Inside a turbocharger's boost actuator, a coil spring pushes against the can's floor and a rod passes out through it. This part seats the spring and steadies the rod. Heights are from the floor's inner face, into the can.

- Can: 49.5 mm bore, 2 mm corner radius, 12 mm hole in the floor.
- Spring: 42 mm outside, 33 mm inside, up to 485 N. It must stay centred.
- Rod: 7.94 mm. It slides 10.6 mm and leans up to 0.4 mm sideways here, without binding.
- Two stud heads on the floor, 10 mm across and 1.2 mm high, opposite each other on a 35 mm circle. The spring must not rest on them.
- Air ahead of the piston must escape.
- 20,000 a year, one in each actuator.

The spring can hold this part in place, so it needs no fastening. It is a dished washer of 1.5 mm DC01 steel: blanked, dished, trimmed, pierced and zinc plated.

The flat rim is 45 mm across, which clears the can's corner radius, and carries the spring straight onto the floor. The middle rises 2.5 mm on a foot 32 mm across, so it centres the spring's 33 mm inside.

The 9 mm hole leaves the rod 0.53 mm a side, more than the 0.4 mm it leans. The same gap lets air out.

Two notches 11 mm wide, open at the rim, fit round the stud heads. The sheet is 0.3 mm thicker than the heads are high, so the spring passes over them without touching. The notches also stop the guide from turning.

The part in CadQuery (millimetres):

```python
"""Rod guide. Two notches clear the heads of the studs.

Z = 0 is the outer face of the can's floor, and Z points out of the can. The floor's inner face, on which the rim lies, is at Z = -1.5.
"""

import math
import cadquery as cq

SHEET = 1.5
STUD_PCD = 35
STUD_ANGLE = 26
STUD_HEAD_D = 10
SPRING_SEAT_D = 30
GUIDE_HOLE_D = 9
SPRING_D = 42

# Corners (r, z) of the underside of the sheet, which faces the spring
hole = (GUIDE_HOLE_D / 2, -SHEET - 4)
seat = (SPRING_SEAT_D / 2 - 3, -SHEET - 4)
shoulder = (SPRING_SEAT_D / 2 + 1, -2 * SHEET)
rim = (SPRING_D / 2 + 1.5, -2 * SHEET)

# The upper bends sit inwards of the lower ones, to keep the sheet's thickness on the slope
slope = math.atan2(shoulder[1] - seat[1], shoulder[0] - seat[0])
shift = SHEET * math.tan(slope / 2)
seat_top = (seat[0] - shift, seat[1] + SHEET)
shoulder_top = (shoulder[0] - shift, shoulder[1] + SHEET)

profile = cq.Sketch().polygon(
    [
        hole,
        seat,
        shoulder,
        rim,
        (rim[0], rim[1] + SHEET),
        shoulder_top,
        seat_top,
        (hole[0], hole[1] + SHEET),
        hole,
    ]
)
for (r, z), radius in [
    (seat, 3),
    (shoulder, 2),
    (shoulder_top, 2 + SHEET),
    (seat_top, 3 - SHEET),
]:
    corner = cq.selectors.NearestToPointSelector((r, z, 0))
    profile = profile.reset().vertices(corner).fillet(radius)
profile.reset()

guide = cq.Workplane("XZ").placeSketch(profile).revolve(360, (0, 0, 0), (0, 1, 0))

notches = (
    cq.Workplane("XY")
    .polarArray(STUD_PCD, STUD_ANGLE, 360, 2)
    .slot2D(STUD_PCD + STUD_HEAD_D + 1, STUD_HEAD_D + 1)
    .extrude(-10)
)

result = guide.cut(notches)
```
